- Joins a gear motor's shaft to a lead screw in a small lift.
- Datum: the end of the lead screw's 8 mm section, z = 0, upward.
- Lead screw: 6 mm spindle from z = 0 to 8. Motor shaft: 6 mm, from z = 8.5 up. Both have a flat 2.5 mm from the axis.
- Room: a fixed bore of 19.5 mm round it; a lock nut ends at z = −0.5, the motor's boss begins at z = 16.5.
- A key reaches in only from one side, through 5 mm holes at z = 4.5 and z = 12.
- Motor and screw are centred by the same bore. Bearings on the screw take the thrust.
- Torque up to 0.4 N·m at 600 rpm, both ways.
- 15 a year.

Since one bore centres both shafts and the screw's own bearings take the thrust, no flexible element is needed. There would hardly be room for one in 17 mm of length. A plain rigid sleeve also has no wind-up that would blur the lift's position.

It is cut from 16 mm bright bar, 16 mm long, which leaves 0.5 mm at each end and 1.75 mm all round. The 6 mm bore is reamed right through in one pass, so both shafts share one axis.

Each shaft is held by an M4 set screw on its flat, at the heights of the two access holes. At 0.4 N·m the force at the shaft's surface is 0.4 / 0.003 = 133 N, little for an M4. The wall is 5 mm thick and hides a 5 mm long set screw: its tip stands on the flat at 2.5 mm, its end at 7.5 mm, inside the 8 mm radius. Stainless 303 needs no coating.

The part in build123d (millimetres):

```python
"""Coupling."""

from build123d import *

SPINDLE_D = 6
COUPLING_Z, COUPLING_D, COUPLING_L, SET_SCREW_Z = 281.5, 16, 16, (286, 293.5)
UP = (Align.CENTER, Align.CENTER, Align.MIN)
DOWN = (Align.CENTER, Align.CENTER, Align.MAX)
PX = (1, 0, 0)
PY = (0, 1, 0)
NY = (0, -1, 0)
PZ = (0, 0, 1)


def at(x, y, z, axis=PZ, along=None):
    """A place whose z is the axis, and whose x is along."""
    return Plane((x, y, z), along or (PY if axis[0] else PX), axis).location


def blind_hole(d, depth):
    Cylinder(d / 2, depth, align=DOWN, mode=Mode.SUBTRACT)


with BuildPart() as coupling:
    Cylinder(COUPLING_D / 2, COUPLING_L, align=UP)
    Hole(SPINDLE_D / 2)
    chamfer(coupling.edges().filter_by(GeomType.CIRCLE), 0.3)
    with Locations(*[at(0, -COUPLING_D / 2, z - COUPLING_Z, NY) for z in SET_SCREW_Z]):
        blind_hole(4, COUPLING_D / 2)

result = coupling.part
```
